Design the mount for the stepper motor that pulls a plate washer's tray by a toothed belt.

- Motor: NEMA 17, 42 mm square, four M3 threads on a 31 mm square, 22 mm pilot, 5 mm shaft 20 mm long. It stands above the belt with its shaft down.
- The belt runs level, 12 mm above a flat aluminium base plate, and leaves the 16 mm pulley towards the front.
- The base plate has four M3 threads, 36 mm to each side of the shaft and 13 mm before and behind it.
- The motor must shift by 2 mm each way along the belt to set its tension.
- Belt pull on the shaft: up to 80 N, tension included.
- 200 a year, in a humid housing.

The motor must stand over its own pulley with the belt free to leave, so the bracket is a bridge, open at the front and back. It is laser cut from 2 mm DC01, folded with four bends and zinc plated against the damp.

The top face is 22 mm above the base, which leaves the 20 mm shaft 2 mm clear of it. The legs stand 50 mm apart inside, well clear of the pulley, and are 42 mm long in the direction of the belt. The pull therefore loads them edgewise: 80 N × 12 mm on two legs with a modulus of 1,176 mm³ is under 1 MPa. The top face is twisted by 80 N × 9 mm, shared between its two sides, and sees under 10 MPa beside the motor's screws.

Tension is set at the feet. Their four slots are 7.4 mm long and 3.4 mm wide, which gives an M3 screw the 2 mm each way. The motor holes can then stay round, and a 22.3 mm hole centres the pilot.

The part in CadQuery (millimetres):

```python
"""Motor bracket."""

import cadquery as cq

M3_FREE = 3.4

TRAY_MOTOR = 42
TRAY_MOTOR_BOLTS = 31
PILOT_D = 22
BRACKET_T, BRACKET_H, BRACKET_X, BRACKET_FOOT = 2, 22, 27, 42
BRACKET_SLOT_L = 7.4

t, x = BRACKET_T, BRACKET_X - BRACKET_T

# Half the section of the bent sheet, with bends of radius t inside and 2 * t outside
bracket = (
    cq.Workplane("XZ")
    .moveTo(0, BRACKET_H)
    .hLineTo(x - t)
    .tangentArcPoint((x + t, BRACKET_H - 2 * t), relative=False)
    .vLineTo(2 * t)
    .tangentArcPoint((x + 2 * t, t), relative=False)
    .hLineTo(BRACKET_FOOT)
    .vLineTo(0)
    .hLineTo(x + 2 * t)
    .tangentArcPoint((x, 2 * t), relative=False)
    .vLineTo(BRACKET_H - 2 * t)
    .tangentArcPoint((x - t, BRACKET_H - t), relative=False)
    .hLineTo(0)
    .mirrorY()
    .extrude(TRAY_MOTOR / 2, both=True)
)

# Slots in the feet
bracket = bracket.cut(
    cq.Workplane("XY")
    .rarray(2 * 36, 2 * 13, 2, 2)
    .slot2D(BRACKET_SLOT_L, M3_FREE, 90)
    .extrude(t)
)

# Motor pilot and bolt holes
bracket = (
    bracket.copyWorkplane(cq.Workplane("XY", origin=(0, 0, BRACKET_H)))
    .pushPoints([(0, 0)])
    .hole(PILOT_D + 0.3, t)
    .copyWorkplane(cq.Workplane("XY", origin=(0, 0, BRACKET_H)))
    .rarray(TRAY_MOTOR_BOLTS, TRAY_MOTOR_BOLTS, 2, 2)
    .hole(M3_FREE, t)
)

result = bracket
```
